- A removable lid for the back of a robot's last wrist joint, where a drive board and its plugs are reached for service.
- Measure from the centre of the casting's round rim, z outward.
- The rim is 75 mm across. On one side the casting stands up beside the lid, at its nearest 40.1 mm from the centre.
- Two ledges inside the rim, 10 mm wide, have their faces at x = ±32.5. Their undersides are at z = −6, undercut by 1.2 mm.
- Four lands, 4 mm wide, lie at 33.3 mm radius, at ±45° and ±135°.
- Wires over the board reach z = 5.
- It gets bumped and touched, carries nothing, and stays indoors. It should open with a thin blade.
- Yearly need: 800.

The wires need 5 mm above the rim. The cap is 9 mm high with a 2 mm wall, so it has 7 mm inside. At 75 mm across it is flush with the barrel and stays 2.6 mm clear of the casting beside it. The outer edge has a 6 mm radius, for hands.

It is moulded in PC-ABS with two snap tabs, so there are no screws to lose. A cap this low gives the tabs little height to bend in. They hang from its roof and reach down to the deep ledges, some 13 mm in all. Passing a 0.8 mm barb then strains them about 1.6 %.

Four ribs, 0.2 mm off the lands, centre the cap and take side knocks. One notch in the rim, at a tab, takes the blade. The barbs are undercuts, so the mould needs moving inserts there; the other walls have draft.

The model, in CadQuery:

```python
"""Wrist cap. The centre of the casting's rim lies at (76, -27, 0); the brief's x, y and z run along X, Z and -Y here."""

import math
import cadquery as cq

SMALL_D = 75
WRIST_OFFSET = 76
DRAFT = 1
COVER_WALL = 2
WRIST_RIM, WRIST_END, WRIST_ROUND = -27, -36, 6
TAB_W, TAB_T, TAB_NOSE, BARB, TAB_PULL = 8, 1.3, 3.5, 0.8, 0.1  # snap tabs, whose ramps draw each cover onto its rim
DEEP_LEDGE = 6  # low caps need longer tabs
RIB_W, RIB_T, RIB_LEAD, RIB_PLAY = 2.6, 1.1, 1.4, 0.2  # ribs lead each cover into its casting and take side blows
PRY_W, PRY_H = 6, 1.2  # a blade reaches the tabs of one side through notches in the rim
CLIP_X, RIB_RADIUS = 32.5, 33.3  # the catches' faces, and the casting's lands that locate the cover


def taper(height, angle=DRAFT):
    return height * math.tan(math.radians(angle))


def wrist_barrel(inset, start=0):
    """The rim lies at z = 0, and z looks out of the opening."""
    r, end = SMALL_D / 2 - inset, WRIST_RIM - WRIST_END - inset
    points = [(0, end), (r - taper(end), end), (r, 0)]
    if start < 0:
        points.append((r, start))
    points.append((0, start))
    barrel = cq.Workplane("YZ").polyline(points).close().revolve(360, (0, 0, 0), (0, 1, 0))
    return barrel.faces(">Z").edges().fillet(WRIST_ROUND - inset)


length, top = DEEP_LEDGE + TAB_NOSE, 40

# Snap tab
back = -0.1 - TAB_T
catch_root = TAB_PULL - DEEP_LEDGE
# From the barb's crest up to the rim: a ramp of 30 degrees lets go when the cover is prised off.
crest = catch_root - taper(BARB + 0.1, 30)
tip, root = TAB_W / 2 - taper(length, 0.7), TAB_W / 2 + taper(top, 0.7)
tab = (
    cq.Workplane("XZ")
    .polyline([
        (back + taper(length), -length), (-0.4, -length), (BARB, crest - 0.4),
        (BARB, crest), (-0.1, catch_root), (-0.1, 0), (BARB, 0),
        (BARB + taper(top, 0.6), top), (back - taper(top, 0.6), top), (back, 0),
    ])
    .close()
    .extrude(TAB_W, both=True)
    .intersect(
        cq.Workplane("YZ")
        .polyline([(-tip, -length), (tip, -length), (root, top), (-root, top)])
        .close()
        .extrude(TAB_W, both=True)
    )
    .translate((CLIP_X, 0, 0))
)

# Locating rib
face = -RIB_PLAY
root = RIB_T / 2 + taper(top + length, 0.6)
rib = (
    cq.Workplane("XZ")
    .polyline([
        (face - RIB_W, -length), (face - RIB_LEAD, -length),
        (face - taper(length - RIB_W, 0.6), RIB_W - length), (face, 0), (10, 0), (10, top),
        (face - RIB_W - taper(top + length), top),
    ])
    .close()
    .extrude(RIB_W, both=True)
    .intersect(
        cq.Workplane("YZ")
        .polyline([(-RIB_T / 2, -length), (RIB_T / 2, -length), (root, top), (-root, top)])
        .close()
        .extrude(20, both=True)
    )
    .translate((RIB_RADIUS, 0, 0))
)

# Pry notch
notch_top = PRY_W / 2 - 2 * PRY_H / math.tan(math.radians(80))
pry_notch = (
    cq.Workplane("YZ", origin=(-CLIP_X, 0, 0))
    .polyline([(-PRY_W / 2, -PRY_H), (PRY_W / 2, -PRY_H), (notch_top, PRY_H), (-notch_top, PRY_H)])
    .close()
    .extrude(-10)
)

shell = wrist_barrel(0).cut(wrist_barrel(COVER_WALL)).cut(pry_notch)

# The tabs and ribs end inside the cover's wall
limit = wrist_barrel(COVER_WALL / 2, start=-20)
for part, angles in ((tab, (0, 180)), (rib, (45, 135, 225, 315))):
    for angle in angles:
        shell = shell.union(part.rotate((0, 0, 0), (0, 0, 1), angle).intersect(limit))

result = shell.rotate((0, 0, 0), (1, 0, 0), 90).translate((WRIST_OFFSET, WRIST_RIM, 0))
```
